- Sits between a drone's camera and the cheek beside it, and keeps the camera at the tilt that the pilot sets by hand.
- Datum: the cheek's inner face, on the tilt axis. The camera's side is 1.5 mm inward.
- The cheek's web is 2.3 mm thick there and has a slot with round ends, 5.6 x 3.6 mm.
- An M2 x 6 screw with a 3.5 mm head and a thread-locking patch comes from outside and enters a thread in the camera, 3 mm deep.
- The camera weighs 9 g, with its centre of mass within 10 mm of the axis. It must keep its angle in a 50 g knock.
- One on each side of the camera, so 4,000 a year.

Friction has to hold the angle. In a 50 g knock the camera turns with 0.009 × 9.81 × 50 × 0.01 = 0.044 N m. With two discs, a friction of 0.3 and a mean radius of 2.7 mm, each screw must press with about 27 N, which an M2 screw does easily.

I mould the spacer in TPU, which grips and keeps pressing after it has settled. A disc 8 mm across and 1.5 mm thick fills the gap to the camera. A key of 5.6 x 3.6 mm fits the cheek's slot, so the spacer can't turn with the camera. The screw does turn with it, and its head rubs on the still spacer with about 27 × 0.3 × 0.0014 = 0.011 N m. On one side of the camera that works to loosen the screw at each tilt, so the thread-locking patch must hold it. The key is 2.5 mm long, 0.2 mm more than the web. The screw's head is narrower than the slot, so it presses on the spacer and not on the cheek, even when the key is squeezed flush with the web. The screw reaches 2 mm into the camera's thread.

The part in CadQuery (millimetres):

```python
"""Camera spacer."""

import cadquery as cq

M2_CLEAR = 2.2
BAY_W = 22
CHEEK_WEB = 2.3
CAMERA_SLOT, SPACER_D, SPACER_PROUD = (5.6, 3.6), 8, 0.2
CAMERA_W = 19
SPACER_T = (BAY_W - CAMERA_W) / 2

boss = cq.Workplane("XY").slot2D(*CAMERA_SLOT).extrude(CHEEK_WEB + SPACER_PROUD)

spacer = (
    cq.Workplane("XY")
    .circle(SPACER_D / 2)
    .extrude(-SPACER_T)
    .union(boss)
    .faces(">Z")
    .workplane(origin=(0, 0, 0))
    .hole(M2_CLEAR)
)

result = spacer
```
